This part slides along the rail of a bar clamp, carries the clamping screw and must hold under load wherever it is put, with nothing separate to lock.

Take the rail's centreline as datum. The rail is 27 mm deep and 14 mm thick with 2 mm corners; its narrow edges are milled, its wide faces as forged. Expect a friction coefficient of 0.15. The screw runs parallel to the rail, 133.5 mm from the datum, with a Tr18x4 thread. Its 16 mm head has a 45 degree shoulder that should stop against the arm's back.

In front sits a pad with a 30 mm flange. Behind the flange a cone narrows from 18 to 13 mm over 10.5 mm; the flange must be able to draw back flat against the arm. A pin across the rail, 18 mm long, stops the arm at the rail's end.

The screw pushes back with 7.5 kN. The arm has to enter gaps of 40 mm. Yearly need: 20,000.

With nothing separate to lock, the arm has to hold by friction, so it is left free to cock. The window is 27.4 mm high, so the arm tilts about a degree and bears at two diagonal places 20.2 mm apart. It holds above a friction of 20.2 / (2 × 133.5) = 0.076, half of what is expected.

Each contact carries about 50 kN. The window's front mouth is eased 1 mm over a length of 4 mm, which moves the upper contact back under the thick of the eye's bridge. Across the forged faces the window is 15 mm wide.

The shank sees about 600 MPa near the eye, so the arm is drop-forged 42CrMo4, hardened and plated. It tapers toward the boss as the moment falls. Forging along the rail's direction lets the dies form the eye, shank and both mouths of the boss; the window is then broached and the thread tapped.

The front mouth narrows from 20 to 15 mm and clears the pad's cone. The back has an 18.5 mm countersink for the screw's shoulder.

The part in CadQuery (millimetres):

```python
"""Sliding arm."""

import math

import cadquery as cq

THROAT = 120
RAIL_W = 27
RAIL_T = 14
RAIL_CORNER = 2  # between these corners lie the flat lands on which the arm locks
AXIS_DROP = RAIL_W / 2 + THROAT
THREAD_D = 18
ARM_L = 25  # along the rail, at the heel and the boss
EYE_L = 19.5
EYE_W = 32
EYE_TOP = 24.5
EYE_CORNER = 8
EYE_DROP = 18
HEEL_FROM, HEEL_TO = 4, 13
SHANK_DROP = 28
SHANK_W = 15.5
SHANK_L = 20.5  # along the rail, next to the boss
RAMP_FROM, RAMP_TO = 115, 121
BOSS_D = 30
WAIST_R = 7
BACK_R = 4
ARM_EDGE = 1.5
PARTING_X = 9
ARM_LEVELS = [(0, 1, 23), (3, 0.8, EYE_TOP), (3.5, 0.35, EYE_TOP), (PARTING_X, 0, EYE_TOP), (10.5, 0.15, EYE_TOP), (11.5, 0.7, 22.5), (ARM_L + 1, 2, 17)]
WINDOW_H = RAIL_W + 0.4  # on the milled lands
WINDOW_W = RAIL_T + 1  # on the forged faces
FLARE, FLARE_L = 0.4, 0.8  # the window's mouth at the heel is eased
LEAD, LEAD_L = 1, 4  # its front mouth is deeper, so that the rail bears under the thick of the eye's bridge
SINK_D = 18.5  # countersink in the boss's back, on which the screw's head stops
MOUTH_D, MOUTH_FLOOR = 20, 15  # the boss's front clears the pad's cone, so that the pad's flange stops flat on the boss
MOUTH_R = 2
BOSS = cq.Vector(0, 0, -AXIS_DROP)


def arm_outline(inset, top):
    """Eye, shank and boss, seen along the rail."""
    neck = -AXIS_DROP + math.sqrt((BOSS_D / 2) ** 2 - (SHANK_W / 2) ** 2)
    wire = (
        cq.Workplane("XY")
        .moveTo(SHANK_W / 2, neck)
        .lineTo(SHANK_W / 2, -SHANK_DROP)
        .lineTo(EYE_W / 2, -EYE_DROP)
        .lineTo(EYE_W / 2, top)
        .lineTo(-EYE_W / 2, top)
        .lineTo(-EYE_W / 2, -EYE_DROP)
        .lineTo(-SHANK_W / 2, -SHANK_DROP)
        .lineTo(-SHANK_W / 2, neck)
        .threePointArc((0, -AXIS_DROP - BOSS_D / 2), (SHANK_W / 2, neck))
        .wire()
        .val()
    )
    face = cq.Face.makeFromWires(wire)
    face = face.fillet2D(EYE_CORNER, [v for v in face.Vertices() if v.Y > 0])
    face = face.fillet2D(WAIST_R, [v for v in face.Vertices() if v.Y < 0])
    outline = face.outerWire()
    if inset:
        outline = outline.offset2D(-inset)[0]
    return outline


def arm_body():
    """The arm without its holes. Origin: its front face, at the rail's middle."""
    top, bottom = 2 * EYE_TOP, -AXIS_DROP - BOSS_D
    levels = [
        arm_outline(inset, height).moved(cq.Location(cq.Plane.named("YZ", (x, 0, 0))))
        for x, inset, height in ARM_LEVELS
    ]
    # the back: eye, heel, tapering shank and boss
    back = (
        cq.Workplane("XZ")
        .polyline([
            (EYE_L, top), (EYE_L, -HEEL_FROM), (ARM_L, -HEEL_TO), (ARM_L, -SHANK_DROP),
            (SHANK_L, -RAMP_FROM), (ARM_L, -RAMP_TO), (ARM_L, bottom),
            (2 * ARM_L, bottom), (2 * ARM_L, top),
        ])
        .close()
        .extrude(EYE_W, both=True)
        .edges(cq.selectors.BoxSelector((0, -1, -RAMP_TO - 1), (ARM_L + 1, 1, 0)))
        .fillet(BACK_R)
    )
    return (
        cq.Workplane(obj=cq.Solid.makeLoft(levels, True))
        .cut(back)
        .edges(">X").edges("<Z").fillet(ARM_EDGE)
        .faces("<X").edges().fillet(ARM_EDGE)
    )


def boss_mouths():
    """What the dies sink into both ends of the boss."""
    along = cq.Vector(1, 0, 0)
    mouth = cq.Solid.makeCone(MOUTH_D / 2, MOUTH_FLOOR / 2, PARTING_X, BOSS, along)
    sink = cq.Solid.makeCone(SINK_D / 4, SINK_D / 2, SINK_D / 4, BOSS + along * (ARM_L - SINK_D / 4), along)
    return cq.Workplane(obj=mouth).faces(">X").edges().fillet(MOUTH_R).union(cq.Workplane(obj=sink))


# the arm cocks on the rail, and the ends of this window lock on the whole width of its dry lands
window = cq.Solid.makeLoft(
    [
        cq.Workplane("YZ", origin=(x, 0, 0))
        .rect(WINDOW_W - 2 * RAIL_CORNER, WINDOW_H - 2 * RAIL_CORNER)
        .offset2D(RAIL_CORNER + grow)
        .val()
        for x, grow in ((0, LEAD), (LEAD_L, 0), (ARM_L - FLARE_L, 0), (ARM_L, FLARE))
    ],
    True,
)

# the tapped thread, drawn plain at its outer diameter; its core is 14.2
thread = cq.Workplane("YZ", origin=BOSS).circle(THREAD_D / 2).extrude(ARM_L)

result = arm_body().cut(cq.Workplane(obj=window)).cut(thread).cut(boss_mouths())
```
